On each side of a cleaning machine, a coil spring on a pin presses the nose guard against its hanger. A push from the side can squeeze the spring and let the guard shift. This part has to limit that shift to less than half a millimetre.

- The pin is 11.9 mm thick.
- The spring around it is 16 mm inside.
- The guard's steel face and a washer (24 mm outside, 13 mm bore) lie 27 mm apart when the guard is seated and the spring has taken up the play of the pin and its clip.
- The side push is 150 N.
- The spring must stay free to press the guard home.
- It works just above a wet floor.
- There are two in a machine, so 600 a year.

A tube between the pin and the spring can stop the guard without binding on either. It is sawn from 15 × 1 mm S235 tube, then tumbled to clear the burrs and zinc plated against the wet.

The length does the work. At 26.6 mm it is 0.4 mm shorter than the gap, so the spring still holds the guard against its hanger. After 0.4 mm of movement the tube carries the push straight to the washer. A tube of 26.4 mm would let the guard shift 0.6 mm, which is 0.1 mm over the half millimetre allowed. So the saw may leave the tube up to 0.2 mm longer, but no shorter.

The 13 mm bore clears the pin by 0.55 mm all round, and the outside clears the spring by 0.5 mm. The wall has an end area of 44 mm², so 150 N makes only 3.4 MPa. The room for the wall sets its thickness, not the load.

The part in build123d (millimetres):

```python
"""Guard sleeve."""

from build123d import *

X, Y, Z = Vector(1, 0, 0), Vector(0, 1, 0), Vector(0, 0, 1)
CUT = Mode.SUBTRACT
GUARD_T = 3
HANGER_T = 4
FORK = 36


def sketch_plane(axis, level):
    """Sketches across x are drawn in (y, z), across y in (x, z), across z or on a plane in (x, y)."""
    if isinstance(axis, str):
        return {"x": (Plane.YZ.offset(level), X), "y": (Plane.XZ.offset(-level), Y), "z": (Plane.XY.offset(level), Z)}[axis]
    plane = axis if isinstance(axis, Plane) else Plane(axis)
    return plane.offset(level), plane.z_dir


def rounds(axis, centres, d, start, end, mode=Mode.ADD):
    """Sketches circles and extrudes them along an axis from start to end."""
    plane, way = sketch_plane(axis, start)
    with BuildSketch(plane) as sketch:
        with Locations(*centres):
            Circle(d / 2)
    extrude(sketch.sketch, amount=end - start, dir=way, mode=mode)


def rod(d, start, end, axis="z", mode=Mode.ADD):
    rounds(axis, [(0, 0)], d, start, end, mode)


def bore(d, start, end, axis="z"):
    rod(d, start, end, axis, CUT)


LONG_GRIP = FORK + 0.4
GUARD_SPRING = LONG_GRIP - 0.2 - HANGER_T - GUARD_T - 2.5
length = GUARD_SPRING - 0.1  # the play of the pin and its clip adds 0.3 to the gap, so the guard shifts 0.4
d = 15
inside = 13

with BuildPart() as part:
    rod(d, 0, length)
    bore(inside, 0, length)

result = part.part
```
